On the deck of a pallet vehicle, photocells stand on top of an aluminium beam beside the rollers. A pallet that drifts sideways must meet a guide before it reaches them. Two guides share this job.

Heights are from the beam's top, which is 30 mm wide. The roller tops are at 9.5 mm, so the pallet's lowest board, 22 mm thick, passes from 9.5 to 31.5 mm. The photocells are 26 mm wide and centred on the beam, so their faces are 2 mm behind the beam's inner edge. The beam is 826 mm long, and the pallet's 1,200 mm side lies along it. The guides' middles are 127 mm to either side of the beam's middle, and the outer photocells' brackets reach out to 409 mm. Rough wood slides along the guide. If the vehicle brakes hard with a skewed pallet, a single guide may take 2.3 kN.

The guide must not foul the pallet's path beyond the beam's inner edge, and should be quick to replace. Make 80 a year.

Wood has to slide past without catching, which suggests a plastic that is slippery and tough: acetal. For 80 pieces a year, milling from plate in two set-ups needs no mould.

The block is 30 mm wide like the beam, so its face stands 2 mm ahead of the photocells and does not enter the pallet's path. It is 45 mm high, which covers the board with 13 mm to spare. Its 76 mm length has 5 mm chamfers on the upright edges, so that a board's end slides on rather than hooks.

The 2 mm protect the photocells only from a pallet that lies nearly straight. With the guides' middles at 127 mm, their flat faces end 160 mm from the beam's middle, 249 mm short of the outer brackets' ends, so a pallet skewed by more than 0.5° strikes the photocells first. The beam's designer is therefore asked to let guides and outer photocells change places before the beam is drilled: the guides' middles go out to 371 mm, and the outer photocells' brackets 80 mm inward, 4 mm clear of the guides. The brackets also turn about, so that the photocells' side screws face the beam's middle; facing out, the lower ones would be shut in by the guides. The outer photocells then see a pallet 75 mm further in, which the deck's control must allow for.

A pallet in place reaches 600 mm to either side, past both guides, so a skewed side then meets a guide first at either end. While a pallet rolls on, its leading corner could still pass one guide and reach a photocell, but the station's guides keep it 190 mm clear of the beam. The block is the same in either place.

Two M5 screws from above, 48 mm apart, hold it. At worst 2.3 kN at 31.5 mm tips it about its edge, 15 mm from the screws, which is 2.4 kN for each. The heads lie at the bottom of 10 mm bores, 20 mm deep, with 10 mm of plastic between bore and sliding face, so wear does not soon reach metal. The photocells set the limit, though: they stand only 2 mm behind the face, so a block is changed once 1 mm has worn away.

The model, in build123d:

```python
"""Guide block."""

from functools import cache
from build123d import *

def both(v):
    return (-v, v)


CLEAR = {3: 3.4, 4: 4.5, 5: 5.5, 6: 6.6, 8: 9, 10: 11, 12: 13.5}  # ISO 273 medium
beam_t = 30
guide_l = 76
guide_h = 45
guide_screw = 24
guide_bore = 10
guide_seat = 25
ON_BASE, HANGING = (Align.CENTER, Align.CENTER, Align.MIN), (Align.CENTER, Align.CENTER, Align.MAX)


def drilled(places, d, depth):
    with Locations(*places):
        Cylinder(d / 2, depth, align=HANGING, mode=Mode.SUBTRACT)


def pair(places, apart):
    return [place * Pos(x, 0, 0) for place in places for x in both(apart)]


@cache
def make_guide_block():
    with BuildPart() as part:
        Box(guide_l, beam_t, guide_h, align=ON_BASE)
        chamfer(part.edges().filter_by(Axis.Z), 5)
        drilled(pair([Pos(0, 0, guide_h)], guide_screw), CLEAR[5], guide_h)
        drilled(pair([Pos(0, 0, guide_h)], guide_screw), guide_bore, guide_h - guide_seat)
    return part.part


result = make_guide_block()
```
